- Carries a crash buffer that halts a robot's arm at the end of its travel. One design serves both ends of two joints: 3,200 a year.
- Datum: the flat pad it stands on, and the circle about the joint's axis on which it is centred. The circle's radius is 252 mm at one joint and 188 at the other.
- Buffer: 28 mm diameter, 45 mm long on the large circle and 25 on the small one, with an M6 stud 9 mm long. It should lie along the circle and may be needed at either end of the block.
- The rib that strikes it comes within 2 mm of the pad's plane at one joint and 7 at the other.
- Load: 72 kN along the buffer, rarely.
- Pads are cast iron or aluminium and can be drilled 30 mm deep. The large circle's pad begins only 4 mm inside the circle, and the small circle's ends 17 mm outside it.
- Room: 20 mm either side of the circle, 90 along it, 33 above the pad.

A blow of 72 kN along the pad would shear or slide a screwed block, so hardened pins take it. Two 12 mm pins stand half in the pad and half in the block: 72,000 / (2 x 113) = 320 MPa. One M10 screw, with its head sunk, holds the block down. The blow lands 16 mm above the pad and tips the block about its far end, 38 mm from the screw, which pulls on the screw with 72,000 x 16 / 38 = 30 kN. The screw must therefore be of class 12.9, which bears 58 x 970 = 56 kN, and be tightened to some 45 kN. Pins and screw stand 5 to 6 mm outside the circle, where both pads have metal. The pin holes are reamed to 12.03, so that both pins enter despite scatter in their 35 mm spacing.

The ends lean by 14°. A buffer's middle then lies 13.6° round the large circle and 15.2° round the small one, so one angle keeps both buffers nearly along their circles. Each end has an M6 thread, 16 mm above the pad, which holds the buffer 2 mm clear of it. One block therefore serves left and right.

C45 flat bar, milled to 32 x 30 mm and up to 83 long, is strong enough: each pin presses on it with 36,000 / (12 x 25) = 120 MPa.

CAD program (OpenSCAD, mm):

```openscad
// Stop block.

$fn = 96;
eps = 0.01;

pitch = 1;
clearance = 11;
sink = 18;

crash_stud = [6, 9];

// A block on z = 0 with a buffer's thread in each end. Hardened pins, captive in blind holes, take the blow in shear; the screws only hold it down.
// x points away from the joint's axis
size = [32, 76, 30];  // radial, along the circle, high
bolt = [5, 0, 19];  // where its head bears
pins = [[6, -17.5], [6, 17.5]];  // x and y
pin = [12, 50];  // diameter and length, half of it in the block
buffer_z = 16;
splay = 14;  // the ends lean in by this angle, so that the buffers lie along the circle
play = 0.03;  // of the pins in the block, where two must go in at once

module plan() {
    x = size[0] / 2;
    y = size[1] / 2;
    slope = tan(splay);
    half = [[-x, y - x * slope], [x - 2, y + (x - 2) * slope], [x, y - 8]];
    polygon(concat(half, [for (i = [2:-1:0]) [half[i][0], -half[i][1]]]));
}

// A thread is plain, with its tap drill running on under it.
module tapped(d, depth) {
    translate([0, 0, -eps]) cylinder(d = d, h = depth + eps);
    cylinder(d = d - pitch, h = depth + 2.5 * pitch);
}

module seats() {
    for (side = [0, 1])
        mirror([0, side, 0])
            translate([0, size[1] / 2, buffer_z])
                rotate([90, 0, splay])
                    tapped(crash_stud[0], crash_stud[1] + 1);
}

module bolt_hole() {
    translate([bolt[0], bolt[1], -eps])
        cylinder(d = clearance, h = bolt[2] + 2 * eps);
    translate(bolt)
        cylinder(d = sink, h = size[2] - bolt[2] + eps);
}

module pin_holes() {
    for (p = pins)
        translate([p[0], p[1], -eps])
            cylinder(d = pin[0] + play, h = pin[1] / 2 + 1 + eps);
}

difference() {
    linear_extrude(size[2]) plan();
    bolt_hole();
    pin_holes();
    seats();
}
```
